The back of a robot's base, 590 mm wide and from 18 to 138 mm above the bench, is to be closed by a panel that holds all rear connections. Measured from the middle and from the bench, it can be fixed to M5 threads at ±276, heights 60 and 98, and to M4 threads in the deck's edge at ±45, height 133; it carries a 60 mm fan (holes on a 50 mm square, 57 mm bore), a C14 inlet (28 x 34 mm cut-out, M3 screws 40 mm apart), a nine-pin socket (19.6 x 11.4 mm, M3 screws 25 mm apart), an air regulator with an M39 neck, an M14 air union and an M4 earth stud. The case holds mains wiring, fingers must not reach the fan, and the yearly need is 300.

This is a flat plate full of cut-outs, so laser cutting does nearly all the work and needs no tooling. I take 3 mm steel DC01: it is cheap, bonds well to earth, and gives an M3 thread six turns, so inlet and socket need no loose nuts. Powder coating protects it, with threads and earth point masked.

The mains inlet sits at -215 mm and the air parts at 186 and 215 mm, so a leaking fitting is 400 mm from the inlet. Regulator and union holes keep 20 mm of metal between them.

The fan stands in the middle behind seven upright slots, 4 mm wide at 8 mm pitch, which keep fingers out. Their lengths follow a circle, 56 mm at the longest, inside the fan's 57 mm bore. They open about 1,220 mm². Four screws hold the panel to the sides and two more tie its top edge to the deck.

The model, in build123d:

```python
"""Rear panel."""

import math
from functools import cache
from itertools import product as combinations
from build123d import *

def pair(half, centre=0):
    return (centre - half, centre + half)


def grid(*values):
    """Every point that the given x, y and z values make."""
    return list(combinations(*(v if isinstance(v, (tuple, list)) else (v,) for v in values)))


CLEARANCE = {3: 3.4, 4: 4.5, 5: 5.5, 8: 9}
BASE_HALF = 295
BASE_Z = 18
DECK_Z = 138
DECK_T = 10
REAR_T = 3
SIDE_PORT_IN, SIDE_PORT_ZS = 19, (60, 98)
SOCKET_CUT, SOCKET_SCREWS = (19.6, 11.4), 25  # DE-9 to IEC 60807-3
REAR_EARTH = (-160, 55)
REAR_Z, INLET_X, INLET_CUT, INLET_HOLES, REAR_SOCKET_X = 79, -215, (28, 34), 40, 160  # inlet to IEC 60320 C14
REGULATOR_X, REGULATOR_D, REGULATOR_PORTS, AIR_Z, AIR_D = 215, 39, 29, 116, 14
AIR_X = REGULATOR_X - REGULATOR_PORTS
FAN_HOLES = 50
REAR_DECK_SCREWS = pair(45)
VENT_W, VENT_PITCH = 4, 8


def segments(corners, least=0):
    """The lines (start, end) and arcs (start, middle, end) of a closed outline whose corners are (x, y) or (x, y, radius)."""
    points, turns = [Vector(c[0], c[1]) for c in corners], []
    for k, corner in enumerate(corners):
        radius, here = corner[2] if len(corner) > 2 else least, points[k]
        before, after = (points[k - 1] - here).normalized(), (points[(k + 1) % len(points)] - here).normalized()
        half = math.acos(max(-1, min(1, before.dot(after)))) / 2
        if not radius or half > 1.57:
            turns.append((here,))
        else:
            reach, inward = radius / math.tan(half), (before + after).normalized()
            turns.append((here + before * reach, here + inward * (radius / math.sin(half) - radius), here + after * reach))
    found = []
    for turn, following in zip(turns, turns[1:] + turns[:1]):
        found += [turn] * (len(turn) == 3) + [(turn[-1], following[0])] * ((turn[-1] - following[0]).length > 1e-6)
    return found


def shape(corners, least=0):
    """The face inside such an outline."""
    turn = sum(a[0] * b[1] - a[1] * b[0] for a, b in zip(corners, corners[1:] + corners[:1]))
    with BuildSketch() as sketch:
        with BuildLine():
            for points in segments(corners if turn > 0 else corners[::-1], least):
                (Line if len(points) == 2 else ThreePointArc)(*points)
        make_face()
    return sketch.sketch


def rectangle(xs, ys, radius=0):
    return [(x, y, radius) if radius else (x, y) for x, y in ((xs[0], ys[0]), (xs[1], ys[0]), (xs[1], ys[1]), (xs[0], ys[1]))]


def socket_window(x, z):
    return rectangle(pair(SOCKET_CUT[0] / 2, x), pair(SOCKET_CUT[1] / 2, z), 2.5)


REAR_PORT_SCREWS = grid(pair(BASE_HALF - SIDE_PORT_IN), SIDE_PORT_ZS)
FAN_SCREWS = grid(pair(FAN_HOLES / 2), pair(FAN_HOLES / 2, REAR_Z))
INLET_SCREWS = grid(pair(INLET_HOLES / 2, INLET_X), REAR_Z)
REAR_SOCKET_SCREWS = grid(pair(SOCKET_SCREWS / 2, REAR_SOCKET_X), REAR_Z)


@cache
def make_rear_panel():
    with BuildPart() as panel:
        with BuildSketch(Plane.XZ):
            add(shape(rectangle(pair(BASE_HALF), (BASE_Z, DECK_Z), 3)))
            for points, d in ((REAR_PORT_SCREWS, CLEARANCE[5]), (grid(REAR_DECK_SCREWS, DECK_Z - DECK_T / 2) + FAN_SCREWS, CLEARANCE[4]), ([REAR_EARTH], 4),
                              (INLET_SCREWS + REAR_SOCKET_SCREWS, 3), ([(AIR_X, AIR_Z)], AIR_D + 0.5), ([(REGULATOR_X, REAR_Z)], REGULATOR_D + 0.5)):
                with Locations(*points):
                    Circle(d / 2, mode=Mode.SUBTRACT)
            add(shape(rectangle(pair(INLET_CUT[0] / 2, INLET_X), pair(INLET_CUT[1] / 2, REAR_Z), 3)), mode=Mode.SUBTRACT)
            add(shape(socket_window(REAR_SOCKET_X, REAR_Z)), mode=Mode.SUBTRACT)
            for k in range(-3, 4):
                with Locations((k * VENT_PITCH, REAR_Z)):
                    SlotOverall(2 * round(math.sqrt(28**2 - (k * VENT_PITCH) ** 2)), VENT_W, rotation=90, mode=Mode.SUBTRACT)
        extrude(amount=-REAR_T)
    return panel.part


result = make_rear_panel()
```
